A warehouse robot reads one code on the floor and another under the shelf above it. Two identical cameras do this, back to back on the robot's turning axis. Design what holds them. Datum: the axis, at the top of the base plate.

- Upper camera's mounting face: z = 109, looking up. The other hangs directly beneath, looking down.
- Camera flange: 58 × 40 mm, 3 thick, with two M3 screws at (24.5, 12) and (-24.5, -12).
- A 60 mm square light board sits round each lens, 38 mm from the camera's mounting face.
- Base threads: M4 at (±81, ±22), reached from above.
- Free room: x within ±100, y from -36 to 55; moving lift parts lie in front and a circuit board behind. The lift's screw ends at y = -36 on the middle line, 53 mm up; its two fixed rails end at y = -38, from x = 66 to 86 on each side, and are 16.5 mm high.
- Two cable looms run along y through this room, near x = ±50, and must pass.
- Each camera weighs 90 g, and its lead leaves towards +y.
- 1,500 a year.

A hat of folded sheet spans the lower camera and offers both sides of its top as mounting faces. That puts both cameras on one axis with a single part. I use 3 mm mild steel, laser-cut, folded and zinc-plated; at 90 g a camera, stiffness is ample.

The legs stand 128 mm apart inside, so the 60 mm light board fits between them with 34 mm to spare at each side, and the open ends let the leads out and the looms through. The feet turn outward to x = ±90, which puts their 4.5 mm holes where a driver reaches them from above. The strip is 70 wide, so its front edge lies at y = -35: only 1 mm inside the room, with the feet 3 mm from the ends of the rails. It fits, but must not grow forward.

Both cameras screw into the same sheet. Turned over, the lower one has its screws on the other diagonal, so four tapped M3 holes at (±24.5, ±12) serve both and no two screws meet. Three millimetres gives each screw six threads.

The part in FreeCAD (millimetres):

```python
"""Camera bridge."""

import math

import FreeCAD as App
import Part
from FreeCAD import Vector

FLOOR_GAP = 25
BASE_T = 6
BASE_Z = FLOOR_GAP + BASE_T
THICK = 3
THICK_BEND = 3.5
CAMERA_Z, CAMERA_LEG, CAMERA_FOOT, CAMERA_BRIDGE_W = 140, 64, 90, 70
CAMERA_HOLES = [(24.5, 12), (-24.5, -12)]
SIDES = (1, -1)
QUARTERS = [(1, -1), (-1, -1), (1, 1), (-1, 1)]
CLEAR = {3: 3.4, 4: 4.5, 5: 5.5, 6: 6.6, 8: 9, 10: 11}  # ISO 273, medium


def corners(x, y):
    return [(sx * x, sy * y) for sx, sy in QUARTERS]


CAMERA_FEET = corners(CAMERA_FOOT - 9, 22)


def bent_section(points, t, r=None):
    """The section of a bent sheet: one face runs through the points, the metal lies to their left, and bends have the inner radius r."""
    r = r or t
    near = [Vector(x, 0, z) for x, z in points]
    ways = [(b - a).normalize() for a, b in zip(near, near[1:])]
    lefts = [Vector(-w.z, 0, w.x) for w in ways]
    far = [p + (a + b) * (t / (1 + a.dot(b))) for p, a, b in zip(near, [lefts[0], *lefts], [*lefts, lefts[-1]])]
    rows = []
    for side in (near, far):
        row = []
        start = side[0]
        for k in range(1, len(side) - 1):
            turns_left = lefts[k - 1].dot(ways[k]) > 0
            outside = turns_left == (side is near)
            radius = r + t * outside
            setback = radius * math.tan(ways[k - 1].getAngle(ways[k]) / 2)
            a = side[k] - ways[k - 1] * setback
            b = side[k] + ways[k] * setback
            centre = a + lefts[k - 1] * (radius if turns_left else -radius)
            middle = centre + (side[k] - centre).normalize() * radius
            row.append(Part.LineSegment(start, a).toShape())
            row.append(Part.Arc(a, middle, b).toShape())
            start = b
        row.append(Part.LineSegment(start, side[-1]).toShape())
        rows.append(row)
    first_end = Part.LineSegment(far[0], near[0]).toShape()
    last_end = Part.LineSegment(near[-1], far[-1]).toShape()
    return Part.Face(Part.Wire([*rows[0], last_end, *rows[1][::-1], first_end]))


top = CAMERA_Z - THICK - BASE_Z
half = [(CAMERA_FOOT, 0), (CAMERA_LEG, 0), (CAMERA_LEG, top)]
section = bent_section([(-x, z) for x, z in half] + half[::-1], THICK, THICK_BEND)
section.translate(Vector(0, -CAMERA_BRIDGE_W / 2, 0))
bridge = section.extrude(Vector(0, CAMERA_BRIDGE_W, 0))

holes = [Part.makeCylinder(CLEAR[4] / 2, CAMERA_Z, Vector(x, y, -1)) for x, y in CAMERA_FEET]
holes += [Part.makeCylinder(1.5, CAMERA_Z, Vector(s * x, y, -1)) for x, y in CAMERA_HOLES for s in SIDES]

result = bridge.cut(holes)
Part.show(result)
```
